Four pivots in a loader's bucket linkage each need a removable pin, 160 a year, that carries up to 1230 kN while the joint swings slowly in wet coal dust. Measured from the joint's middle, a 100 mm long bush of 100 mm bore sits between two bosses of the same bore, which reach from 51 to 106 mm on either side. On one outer face a 12 mm keeper plate, with its straight edge 39.3 mm from the axis, must stop the pin from turning and from sliding out, and grease comes in from that end through an M14 × 1.5 nipple.

Taking the load at the middle of each bearing length, bending is 615 kN × 53.5 mm = 33 kN m, or about 335 MPa in a 100 mm pin. Quenched and tempered 42CrMo4 yields at 550 MPa or more in this size. Double shear adds 78 MPa. The surface is induction-hardened and ground to 99.9 mm, for 0.1 mm of play.

The pin is 236 mm long and stands 22 mm beyond the keeper's seat. There a flat-bottomed slot, 12.5 mm wide and 11 mm deep, takes the keeper, and its corners have a small radius against cracking. Because it crosses only one side, it blocks both turning and sliding.

Grease runs down a central hole and out to a groove 1.5 mm deep. The groove is about 62 mm long in the middle of the 100 mm bush, so both ends of the bush stay closed and the grease has to pass through the bearing.

The part in build123d (millimetres):

```python
"""Tilt pin."""

import cmath
import math
from collections import namedtuple
from build123d import *

X = Vector(1, 0, 0)
Z = Vector(0, 0, 1)
PIN_PLAY = 0.1
BOSS_FLANGE = 15
SHORT = 182
TILT_PIN_D = 100
KEEPER_T = 12
KEEPER_BOLTS, SMALL_KEEPER_BOLTS, TILT_KEEPER_BOLTS, CRANK_KEEPER_BOLTS = ([(x, -y), (x, y)] for x, y in ((68, 35), (50, 22), (78, 35), (98, 35)))
NIPPLE, GREASE_D = 14, 6
PITCH = {3: 0.5, 8: 1.25, 10: 1.5, 12: 1.75, 14: 1.5, 16: 2, 20: 2.5, 24: 3}


def at(point, z=Z, x=None):
    """A place whose z axis points along z."""
    return Plane(origin=point, z_dir=z, x_dir=x).location


def level(z):
    return Pos(0, 0, z)


def axis_of(place, axis=Z):
    return (place * Pos(axis)).position - place.position


Round = namedtuple("Round", "x y r")  # an outline passes round this centre; a negative radius makes a hollow


def outline(points):
    """The face inside corners (x, y), filleted corners (x, y, r) and Rounds."""
    centres = [complex(p[0], p[1]) for p in points]
    turn = math.copysign(1, sum((a.conjugate() * b).imag for a, b in zip(centres, centres[1:] + centres[:1])) or 1)
    radii = [turn * p.r if isinstance(p, Round) else 0 for p in points]
    ways = []
    for k in range(len(points)):
        run = centres[(k + 1) % len(points)] - centres[k]
        ways.append(cmath.rect(1, cmath.phase(run) + math.asin((radii[k] - radii[(k + 1) % len(points)]) / abs(run))))
    bends = []
    for k, (point, centre, r) in enumerate(zip(points, centres, radii)):
        come, go = ways[k - 1], ways[k]
        angle = cmath.phase(go / come)
        if r:
            angle = math.copysign((angle * math.copysign(1, r)) % math.tau, r)
        elif len(point) > 2:
            r = math.copysign(point[2], angle)
            centre += come * r * (1j - math.tan(angle / 2))
        bends.append([centre - 1j * r * come * cmath.rect(1, angle * share) for share in ((0, 0.5, 1) if r else (0,))])
    edges = []
    for bend, following in zip(bends, bends[1:] + bends[:1]):
        spots = [(p.real, p.imag) for p in (*bend, following[0])]
        if len(bend) > 1:
            edges.append(Edge.make_three_point_arc(*spots[:3]))
        edges.append(Edge.make_line(*spots[-2:]))
    face = Face(Wire(edges))
    return face if face.normal_at().Z > 0 else -face


def box(x0, x1, y0, y1, r=0):
    return [(x, y, r) if r else (x, y) for x, y in ((x0, y0), (x1, y0), (x1, y1), (x0, y1))]


def disc(d):
    return Face(Wire.make_circle(d / 2))


def spun(profile, place=Location(), mode=Mode.ADD):
    """Revolves corners (diameter, z), or (diameter, z, chamfer), about the z axis of a place."""
    points, section = [Vector(p[0] / 2, p[1]) for p in profile], []
    for k, (corner, point) in enumerate(zip(profile, points)):
        neighbours = points[k - 1], points[(k + 1) % len(points)]
        section += [point + (other - point).normalized() * corner[2] for other in neighbours] if len(corner) > 2 else [point]
    face = place * Plane.XZ.location * outline([(p.X, p.Y) for p in section])
    revolve(face, Axis(place.position, axis_of(place)), mode=mode)


def drill(places, d, depth):
    """Holes that go in against the z axis of each place."""
    with Locations(*places):
        Cylinder(d / 2, depth, align=(Align.CENTER, Align.CENTER, Align.MAX), mode=Mode.SUBTRACT)


def rod(start, end, d, mode=Mode.ADD):
    run = Vector(end) - Vector(start)
    extrude(at(start, run) * disc(d), amount=run.length, dir=run.normalized(), mode=mode)


Pin = namedtuple("Pin", "name d face keeper bolts grease run play", defaults=[PIN_PLAY])  # face: from the fork's middle to the keeper's seat; run: of the grease groove
TILT_PIN = Pin("Tilt pin", TILT_PIN_D, SHORT / 2 + BOSS_FLANGE, "Tilt keeper", TILT_KEEPER_BOLTS, 100, 56)
PIN_END, SLOT_DEPTH, SLOT_PLAY, SLOT_R, GROOVE_DEPTH = 22, 11, 0.25, 0.5, 1.5
size = TILT_PIN

top, d = size.face + PIN_END, size.d - size.play
hole = Vector(d / 2 + GREASE_D / 2 - GROOVE_DEPTH, 0, top - size.grease)
with BuildPart() as part:
    spun([(0, -size.face - 2), (d, -size.face - 2, 2), (d, top, 2), (0, top)])
    slot = box(size.d / 2 - SLOT_DEPTH, size.d, size.face - SLOT_PLAY, size.face + KEEPER_T + SLOT_PLAY, SLOT_R)
    extrude(Plane.XZ * outline(slot), amount=size.d, both=True, mode=Mode.SUBTRACT)
    drill([level(top)], NIPPLE, NIPPLE)
    drill([level(top)], NIPPLE - PITCH[NIPPLE], size.grease + 8)
    drill([at(hole, X)], GREASE_D, hole.X)
    rod(hole, hole - Z * size.run, GREASE_D - 0.01, Mode.SUBTRACT)
    with Locations(hole - Z * size.run):
        Sphere(GREASE_D / 2, mode=Mode.SUBTRACT)

result = part.part
```
